Sheet skirts cover the tracks of a robot. Each hangs on three fixed round posts, 25 mm across, that are welded to the hull and stand out level from it by 234 mm. The skirt, about 5 kg of 1.5 mm steel, needs something on its inner side that slips over each post and holds.

Count outward from the track's outer edge. The post ends at 30 mm, with a 1.5 mm chamfer. The skirt's inner face lies at 37.3 mm on the post's axis and leans inward by 2 degrees going up. The track moves, so nothing may touch it.

A fitter takes the skirts off to wash out mud, working from above with one hand tool. Expect kicks, scrapes and rust. 1,200 a year.

A plain tube on the skirt is enough, turned from S235 because it is welded to thin steel sheet and coated with it.

It is 33.6 mm long. That reaches from the skirt, where the leaning sheet comes closest, to 3 mm short of the track, and it overlaps the post by 27 mm. The bore is 25.5: half a millimetre of play. That alone doesn't get three sockets in a row onto three welded posts: a lean of 0.06 degrees moves a post's end by a quarter of a millimetre, and welding pulls it further. So the sockets are tacked to the skirt while they sit on the robot's own posts, before the track is on, and the skirt stays with that robot. A 1 mm chamfer helps to find the posts.

The outside is 42, so the wall is 8.25. That gives an M8 set screw more than six turns of thread. Its hole lies 6.5 mm from the open end, well onto the post, and faces up, where the fitter's key reaches it.

CAD program (FreeCAD, mm):

```python
"""Skirt socket. z runs outward from its open end, which lies 3 mm outside the track's edge; x is up.

SKIRT_X and SOCKET_X count from the robot's middle, SKIRT_CREASE and the posts' second figures from the floor.
"""

import math

import FreeCAD as App
import Part
from FreeCAD import Vector

SKIRT_X = 492
SKIRT_T = 1.5
SKIRT_CREASE = 256
SKIRT_LEAN = 2
SKIRT_POSTS = [(-405, 290), (48, 290), (330, 290)]
SOCKET_X = 455

length = round(SKIRT_X - SOCKET_X - SKIRT_T - (SKIRT_POSTS[0][1] + 20 - SKIRT_CREASE) * math.tan(math.radians(SKIRT_LEAN)) - 0.05, 1)

# The half section of a round piece
inner, outer = 25.5 / 2, 42 / 2
section = Part.makePolygon([
    Vector(inner, 0, 1),
    Vector(inner + 1, 0, 0),
    Vector(outer - 0.5, 0, 0),
    Vector(outer, 0, 0.5),
    Vector(outer, 0, length - 1),
    Vector(outer - 1, 0, length),
    Vector(inner, 0, length),
    Vector(inner, 0, 1),
])
socket = Part.Face(section).revolve(Vector(0, 0, 0), Vector(0, 0, 1), 360)

# Holes that go into a face. Those of a thread's size are tapped.
hole = Part.makeCylinder(8 / 2, 12, Vector(outer, 0, 6.5), Vector(-1, 0, 0))

result = socket.cut(hole)
Part.show(result)
```
